It joins a drone's rotor motor to the saddle on its arm, and shelters the speed controller between them. Datum: motor axis and saddle floor, +x outboard; mm. On the drone the whole mount leans 5° about x, to one side or the other.
- Saddle: round rim 56.2 inside, 1 high, open 25 wide at ±x; four M3 screws rise 5 at (±17, ±17).
- Motor, on top: pilot 19 x 1.5; four M3 threads on a 25 circle, at 45° to x. Shaft end and 12 mm clip reach 4.3 below its seat.
- Motor air holes: 8.5 across, at radius 21, 15° either side of ±y. Three 3 mm leads come down at x 21.
- Speed controller: 44 x 24 x 9.5, from x -7 to -51, with two M2.5 screws from below at (-22, ±8). Its socket and plug, 21 wide, go on to x 10, up to 8.5 above the floor. It needs cooling.
- Motor seat at most 16 above the floor.
- Thrust 34 N upward, torque 0.95 N·m.
- Salt spray, and water must run out. 480 a year.

The piece has to be stiff, carry threads and take heat from the controller, so it is milled from 6061 and anodised. It is a cup, open below, 56 mm across and 13.5 mm high.

The roof is 3.5 mm thick and leaves 10 mm under it for the 9.5 mm controller, which is screwed up against the metal. The controller reaches x -51, past the cup's edge at -28, so it stands out through a 25 mm opening inboard.

The wall is 1.5 mm. It thickens into four columns, where the saddle's screws find M3 threads. The motor's screws are countersunk from below, so their heads leave the room free. A recess centres the pilot, and a 14 mm bore clears the clip.

Holes in the roof match the motor's. Air enters by a notch 16 x 7 mm on each side. The slot for the motor's leads is open outboard, so they are laid in sideways. Water runs out there and inboard, where the saddle's rim is open too. These openings alone wouldn't empty it: the mount leans 5°, so the floor falls 1.4 mm from them to the rim on the low side, and salt water would stand there 1 mm deep, up to the rim's top. So the saddle's designer is asked to cut the rim down to the floor at ±y too, 16 mm wide. The air notches are in line with these gaps and reach down to the floor, so water will run out through the lower one. Until the rim is cut, water still stands there and the need that it must run out isn't met, so this must be settled before the housing is made. The four arcs of rim that remain still centre the housing.

CAD program (CadQuery, mm):

```python
"""Controller housing. Open below; the motor stands on its roof, and draws air through it. z = 0 is the arm tube's axis, 14.5 below the saddle floor."""

import math
import cadquery as cq

M3_CLEAR = 3.4


def polar(r, angle):
    return (r * math.cos(math.radians(angle)), r * math.sin(math.radians(angle)))


def four(x, y, cx=0, cy=0):
    return [(cx + x, cy + y), (cx - x, cy + y), (cx - x, cy - y), (cx + x, cy - y)]


MOUNT_BOLT = 17
COLUMN_BLEND = 3.2
MOUNT_BOLTS = four(MOUNT_BOLT, MOUNT_BOLT)
SADDLE_FLOOR = 14.5
HOUSING_D = 56
HOUSING_WALL = 1.5
HOUSING_ROOF = 3.5
MOTOR_SEAT = 28
HOUSING_THREAD, CLIP_ROOM, COUNTERSINK = 7, 14, 6.9
ROOF_Z, AIR_NOTCH = MOTOR_SEAT - HOUSING_ROOF, (16, 7)  # air comes in at each side, and water runs out there once the saddle's rim has the gaps asked for
VENT_D = 8.5
VENT_R = 21
WIRE_SLOT = 12
WIRE_SLOT_X = 22.5
VENT_HOLES = [polar(VENT_R, a) for a in (75, 105, 255, 285)]
ESC_WAY = 25
ESC_SCREWS = [(-22, 8), (-22, -8)]
MOTOR_PCD = 25
PILOT_D = 19
PILOT_H = 1.5
MOTOR_SCREWS = [polar(MOTOR_PCD / 2, 45 + 90 * k) for k in range(4)]


def floor_plane(x=0):
    return cq.Workplane("XY", origin=(x, 0, SADDLE_FLOOR))


def is_column_corner(edge):
    c = edge.Center()
    return min(math.dist((c.x, c.y), p) for p in MOUNT_BOLTS) < 3.6 and math.hypot(c.x, c.y) > 26


def housing_room():
    height = ROOF_Z - SADDLE_FLOOR
    columns = floor_plane().pushPoints(MOUNT_BOLTS).circle(3.5).extrude(height)
    return (
        floor_plane()
        .circle(HOUSING_D / 2 - HOUSING_WALL)
        .extrude(height)
        .cut(columns)
        .edges("|Z")
        .filter(is_column_corner)
        .fillet(COLUMN_BLEND)
    )


def wire_slot():
    return (
        cq.Workplane("XY")
        .center(WIRE_SLOT_X + WIRE_SLOT / 2, 0)
        .slot2D(2 * WIRE_SLOT, WIRE_SLOT)
        .extrude(MOTOR_SEAT)
    )


esc_way = floor_plane(-HOUSING_D).box(HOUSING_D, ESC_WAY, ROOF_Z - SADDLE_FLOOR, centered=(False, True, False))
air_notch = floor_plane().box(AIR_NOTCH[0], HOUSING_D + 2, AIR_NOTCH[1], centered=(True, True, False))

housing = (
    floor_plane()
    .circle(HOUSING_D / 2)
    .extrude(MOTOR_SEAT - SADDLE_FLOOR)
    .cut(esc_way)
    .cut(air_notch)
    .cut(housing_room())
    .cut(wire_slot())
)

housing = (
    housing.copyWorkplane(cq.Workplane("XY", origin=(0, 0, MOTOR_SEAT)))
    .pushPoints([(0, 0)])
    .cboreHole(CLIP_ROOM, PILOT_D, PILOT_H + 0.2)
    .pushPoints(VENT_HOLES)
    .hole(VENT_D, HOUSING_ROOF)
    .pushPoints(ESC_SCREWS)
    .hole(2.5, HOUSING_ROOF)
)

roof_underside = cq.Plane(origin=(0, 0, ROOF_Z), xDir=(1, 0, 0), normal=(0, 0, -1))
housing = (
    housing.copyWorkplane(cq.Workplane(roof_underside))
    .pushPoints(MOTOR_SCREWS)
    .cskHole(M3_CLEAR, COUNTERSINK, 90, HOUSING_ROOF)
)

housing = housing.cut(floor_plane().pushPoints(MOUNT_BOLTS).circle(1.5).extrude(HOUSING_THREAD))

result = housing
```
